This piece holds a pivot bush in a thin upright and centres a notched drum outside it. Distances run outward from the outer face of the upright's 1.5 mm wall, which has a 44.2 mm hole on the pivot axis.

- Bush: 34 outside, 7 long, pressed in from inside; its 42 mm flange seats at -5.5.
- A thrust washer, 30 × 42, runs on your outer end at +1.5.
- The notched drum sits against the wall and has a 44 mm bore. Three M5 screws from inside hold it, on a 27 mm radius at -85°, -5° and 45° from the rear, counted upward.
- A crank sweeps past at -7.8, out to a 40 mm radius.
- The upright's rim leaves 42 mm round the axis.

Load: about 800 N radial, standing still; the drum passes on 20 N m. Wet kitchen air, 1,200 a year.

The wall is too thin to hold a bush, so a turned 304 ring, welded behind it, gives the bush its full 7 mm seat. 800 N over 34 × 7 mm is only 3.4 MPa.

A 70 mm flange, 4 thick, lies against the wall's inner face. A 43.95 spigot passes through the wall and stands out 1.5, where it centres the notched drum and carries the thrust washer. Seat and spigot are turned in one chucking, so the notches run true to the pivot.

The crank passes 2.3 from the flange, which leaves no room for screw heads. The three 5.5 holes are therefore countersunk to 11.2. Each sink starts 21.4 from the axis, just outside the bush's flange at 21, and ends 2.4 inside the boss's edge.

The part in build123d (millimetres):

```python
"""Right boss."""

import math
from build123d import *

SHEET = 1.5  # the upright's wall
CLEAR = {3: 3.4, 4: 4.5, 5: 5.5, 6: 6.6, 8: 9}  # clearance holes, ISO 273
SUNK_HEAD = 2.24  # ISO 10642: the head, in diameters
BUSH_D = 34
BUSH_L = 9
BUSH_T = 2
RIGHT_BOSS_D = 70
INDEX_BORE = 44
INDEX_SCREW_R, INDEX_SCREWS = 27, (-85, -5, 45)
THRUST_Z = 1.5


def outline(*corners):
    """A closed shape through corners (x, y), or (x, y, radius) where one is rounded."""
    with BuildSketch() as shape:
        with BuildLine():
            Polyline(*[c[:2] for c in corners], close=True)
        make_face()
        for x, y, r in (c for c in corners if len(c) == 3):
            fillet(shape.vertices().sort_by_distance((x, y, 0))[0], r)
    return shape.sketch


def chamfered(steps):
    """Diameters and heights (d, z) of a turned piece; a third number breaks that corner by so much."""
    points = []
    for k, (d, z, *broken) in enumerate(steps):
        here = Vector(d / 2, z)
        near = [Vector(s[0] / 2, s[1]) for s in (steps[k - 1], steps[(k + 1) % len(steps)])]
        points += [here + (n - here).normalized() * broken[0] for n in near] if broken else [here]
    return [(2 * p.X, p.Y) for p in points]


def half_section(steps):
    """The half section of a turned piece, to revolve about z."""
    return Plane.XZ * outline(*[(d / 2, z) for d, z in chamfered(steps)])


def polar(r, angle):
    return r * math.cos(math.radians(angle)), r * math.sin(math.radians(angle))


INDEX_BOLTS = [polar(INDEX_SCREW_R, a) for a in INDEX_SCREWS]
BOSS_Z = THRUST_Z + BUSH_T - BUSH_L
RIGHT_BOSS_STEPS = [(BUSH_D, BOSS_Z, 0.8), (RIGHT_BOSS_D, BOSS_Z, 0.5), (RIGHT_BOSS_D, -SHEET, 0.5), (INDEX_BORE - 0.05, -SHEET), (INDEX_BORE - 0.05, THRUST_Z, 0.3), (BUSH_D, THRUST_Z, 0.3)]

with BuildPart() as boss:
    revolve(half_section(RIGHT_BOSS_STEPS), Axis.Z)
    with Locations(*[Location((x, y, BOSS_Z), (180, 0, 0)) for x, y in INDEX_BOLTS]):
        CounterSinkHole(CLEAR[5] / 2, 5 * SUNK_HEAD / 2, counter_sink_angle=90)

result = boss.part
```
